This arm joins a luggage cart's front castor to its drive wheel's bearing block, and swings on a pin between them. Datum: pin axis at the middle of its fixed pivot block; x outboard, y rearward, z up.

- Pivot block with bush flanges: 36 wide, 25 deep, bolted on at its rear. Pin 12 mm.
- Castor: face z = −10, swivel (−55, −72.5), plate 67 × 77, four M8 from below at 51.5 × 61.5.
- Bearing block: seat z = −10, x = 42 to 84; M8 threads at x = 52 and 74, y = 51.5 and 107.5. A step at y = 119.5 sets the wheel's toe.
- Castor load up to 820 N, 49 to 97 ahead of the pin. The wheel adds a twist of 73 N m.
- Clear of: the wall that the pivot block is bolted to, whose front face, y = 12.5, runs on inboard; a rail at x = 28.75 to 38.75 behind y = 45.5; the deck at z = 20; a plug lowered past, 52 from the datum toward 54.5° outboard of ahead.
- Swing 2.6° each way. Both sides; 120 a year.

Castor and bearing block both mount at z = −10, so a flat 20 mm plate reaches both with the pin at its mid-thickness, and the same piece turned over fits the other side. The outline is laser cut in 6061-T6. The mill then finishes the fork's slot and the rear end, which butts against the block's step. That end sets the wheel's direction, so a laser edge won't do. Both ears are reamed in one pass.

The slot is 36.5 mm wide and opens to the rear. The outer ear, 30 mm wide, carries the whole bending load past the pin hole: 820 N × 97 mm = 80 N m, or 51 MPa in the 4 mm left above and below.

Behind the pin the arm must pass between rail and plug. It steps outboard ahead of the rail, and its outer edge is cut at 54.5°, about 4 mm inside the plug's path. The neck is still 39 mm wide, and the twist of 73 N m puts about 19 MPa in it. Four 9 mm holes take the block's screws.

CAD program (CadQuery, mm):

```python
"""Castor arm. Screwed onto the bearing block; its milled end butts against the block's step, and so sets the wheel's toe.

The origin is the cart's middle, at the height of the plate's underside; the brief's datum lies at (180, -149.5, 10), and the axes point the same ways.
"""

import math
import cadquery as cq

BASE_R = 332  # only makes the rectangle that trims the outer edge large enough
ARM_ANGLE = 54.5
CLEAR = {3: 3.4, 4: 4.5, 5: 5.5, 6: 6.6, 8: 9}
LEAD_IN = 0.5
CORNER_R = 3
CASTOR_X = 125
CASTOR_Y = 222
RAIL_T = 10
RAIL_FROM = -127
PIVOT_BLOCK, PIVOT_SCREW_X = (30, 25), 10  # the pivot block's width and depth, and how far its screws lie from its middle
CASTOR_HOLES = (51.5, 61.5)
CARRIER, CARRIER_T = (72, 82), 20  # the pad over the castor, and the arm's thickness
FORK_DEPTH, FORK_R, EAR_IN, EAR_OUT, EAR_END, EAR_NOTCH = 17, 5, 14, 30, 11, 6.5  # the arm is forked round its pivot block: the slot beyond the pin, the ears' widths, and their ends
SWING_D = 281
SWING_NECK_Y = -106
PIN_D = 12
BUSH_FLANGE = 3
END_PLAY = 0.25
FORK_W = PIVOT_BLOCK[0] + 2 * (BUSH_FLANGE + END_PLAY)
BLOCK_X = 170
BLOCK_L = 94
BLOCK_W = 60
BLOCK_WALL = 10
BLOCK_GAP = 42
BLOCK_END = BLOCK_X + BLOCK_L
NOSE_X = BLOCK_X + BLOCK_WALL + BLOCK_GAP
NOSE_MIDDLE = (NOSE_X + BLOCK_END) / 2
SWING_SCREWS_Y = -70
SWING_SCREW_PITCH = (22, 56)
FRONT_PIVOT = (180, RAIL_FROM - RAIL_T - PIVOT_BLOCK[1] / 2)
SIDES = (1, -1)


def grid(centre, size):
    return [(centre[0] + i * size[0] / 2, centre[1] + j * size[1] / 2) for i in SIDES for j in SIDES]


SWING_SCREWS = grid((NOSE_MIDDLE, SWING_SCREWS_Y), SWING_SCREW_PITCH)


def fork_faces(pivot):
    """Along a pin: the outsides of the inner and the outer ear."""
    return pivot[0] - FORK_W / 2 - EAR_IN, pivot[0] + FORK_W / 2 + EAR_OUT


def forked_carrier(pivot, lever, bounds, lever_holes, stock):
    """A plate with a castor at one end and a lever at the other, forked round its pivot block; both ears are reamed in one pass.

    Drawn in plan for the left side; turned over, it serves the right. Stock is what the laser leaves in the slot for the mill; at 0 the slot has its finished size.
    """
    (x, y), (inner, outer), way = pivot, fork_faces(pivot), math.copysign(1, pivot[1])
    near, far, toe = way * (CASTOR_Y - CARRIER[1] / 2), way * (CASTOR_Y + CARRIER[1] / 2), CASTOR_X - CARRIER[0] / 2
    outline = [*lever, (inner, y - way * EAR_END), (inner, y + way * EAR_END), (inner - EAR_NOTCH, y + way * EAR_END), (inner - EAR_IN, near), (toe, near), (toe, far), (outer, far)]
    slot = (
        cq.Workplane("XY")
        .box(FORK_W - 2 * stock, 2 * (FORK_DEPTH - stock), CARRIER_T, centered=(True, True, False))
        .edges("|Z")
        .fillet(FORK_R - stock)
        .translate((x, y, 0))
    )
    mouth = (
        cq.Workplane("XY")
        .box(FORK_W - 2 * stock, 2 * FORK_DEPTH, CARRIER_T, centered=(True, True, False))
        .translate((x, y - way * FORK_DEPTH, 0))
    )
    return (
        cq.Workplane("XY")
        .polyline(outline)
        .close()
        .extrude(CARRIER_T)
        .intersect(bounds)
        .edges("|Z")
        .filter(lambda e: abs(e.Center().x - x) > FORK_W / 2 and abs(e.Center().y) > EAR_END + BLOCK_W / 2)
        .fillet(CORNER_R)
        .cut(slot)
        .cut(mouth)
        .pushPoints(grid((CASTOR_X, way * CASTOR_Y), CASTOR_HOLES))
        .circle(8 / 2)  # M8
        .cutThruAll()
        .pushPoints(lever_holes)
        .circle(CLEAR[8] / 2)
        .cutThruAll()
        .copyWorkplane(cq.Workplane("YZ", origin=(outer, y, CARRIER_T / 2)))
        .pushPoints([(0, 0)])
        .cskHole(PIN_D, PIN_D + 2 * LEAD_IN, 90)  # H7
    )


stock = 0

ear, butt = FRONT_PIVOT[1] + EAR_END, stock - BLOCK_W / 2
bounds = (
    cq.Workplane("XY")
    .box(2 * BASE_R, BASE_R, CARRIER_T, centered=(True, False, False))
    .translate((0, -SWING_D, 0))
    .rotate((0, 0, 0), (0, 0, 1), ARM_ANGLE)
)
lever = [(fork_faces(FRONT_PIVOT)[1], ear), (BLOCK_END, ear), (BLOCK_END, butt), (NOSE_X, butt), (NOSE_X, SWING_NECK_Y), (FRONT_PIVOT[0] + PIVOT_SCREW_X, ear)]

result = forked_carrier(FRONT_PIVOT, lever, bounds, SWING_SCREWS, stock)
```
